Fourteen magnets have to be glued into a motor's rotor cup at equal spacing and at one height; design what places them. The cup is 55 mm across inside, with a 5 mm radius between floor and wall. Each magnet is an arc of 20 degrees, 51 mm across inside and 54.9 mm outside, and 20 mm long. Their lower ends must stand 7 mm above the cup's floor. The fixed stator is 50 mm across, so keep everything outside a 50.6 mm circle. The part stays in the rotor, glued, and turns at up to 550 rpm. The cup's wall takes the magnets' pull. The motor is sealed but gets warm. One goes into each of 30,000 motors a year.

The magnets need a ledge and a spacer, and one moulded ring can be both. Glass-filled nylon is stiff, not magnetic and keeps its shape in a warm motor.

The ring is 54.8 mm across, 0.12 mm clear of the cup's wall all round. Its lower edge follows the cup's 5 mm corner, so it beds there and its top comes to 7 mm. The bore is just over 51 mm, in line with the magnets' inner faces and clear of the stator.

Fourteen fingers stand on the top. The gap between two magnets is 5.7 degrees, about 2.57 mm at the fingers' inner edge; fingers 2.4 mm wide leave under 0.1 mm a side. At 6 mm high they guide the magnets' lower ends, and chamfered tips lead them in. A flat on the rim, 0.4 mm deep, keeps the remains of the gate off the cup.

The model, in CadQuery:

```python
"""Magnet cage. Origin on the cup's floor. It lies in the cup's corner; the magnets stand on it, and its fingers space them."""

import math
import cadquery as cq

BODY_DRAFT = 0.6
DRAFT = 1
CUP_Z = -9
CUP_T = 2.5
CUP_BORE = 55
CUP_CORNER = 5
POLES, POLE_ARC, POLE_L, AIR_GAP = 14, 20, 20, 0.5
FINGER_W, FINGER_H = 2.4, 6  # the cage's fingers stand between the magnets
STATOR_Z = 1.5
STATOR_D = 50
SHEETS = 36
SHEET_T = 0.5
STATOR_L = SHEETS * SHEET_T
POLE_Z = STATOR_Z + (STATOR_L - POLE_L) / 2


def slope(degrees):
    return math.tan(math.radians(degrees))


POLE_IN = STATOR_D / 2 + AIR_GAP
CAGE_R, CAGE_H = CUP_BORE / 2 - 0.12, POLE_Z - CUP_Z - CUP_T
CAGE_FLAT = CAGE_R - 0.4  # it keeps the gate's vestige off the cup

bore = cq.Workplane("XY").circle(POLE_IN + 0.1).extrude(CAGE_H, taper=BODY_DRAFT)
flat = (
    cq.Workplane(cq.Plane((0, CAGE_FLAT, CAGE_H), (1, 0, 0), (0, 1, -slope(DRAFT))))
    .rect(2 * CAGE_R, 4 * CAGE_H)
    .extrude(CUP_CORNER)
)
fingers = (
    cq.Workplane("XY", origin=(0, 0, CAGE_H))
    .polarArray((POLE_IN + CAGE_R) / 2, (POLE_ARC + 360 / POLES) / 2, 360, POLES)
    .rect(CAGE_R - POLE_IN - 0.5, FINGER_W)
    .extrude(FINGER_H, taper=DRAFT)
)

cage = (
    cq.Workplane("XZ")
    .lineTo(CAGE_R - CUP_CORNER, 0)
    .tangentArcPoint((CAGE_R, CUP_CORNER), relative=False)
    .lineTo(CAGE_R, CAGE_H)
    .lineTo(0, CAGE_H)
    .close()
    .revolve(360, (0, 0, 0), (0, 1, 0))
    .cut(bore)
    .cut(flat)
    .union(fingers)
    .faces(">Z")
    .edges()
    .chamfer(0.3)
)

result = cage
```
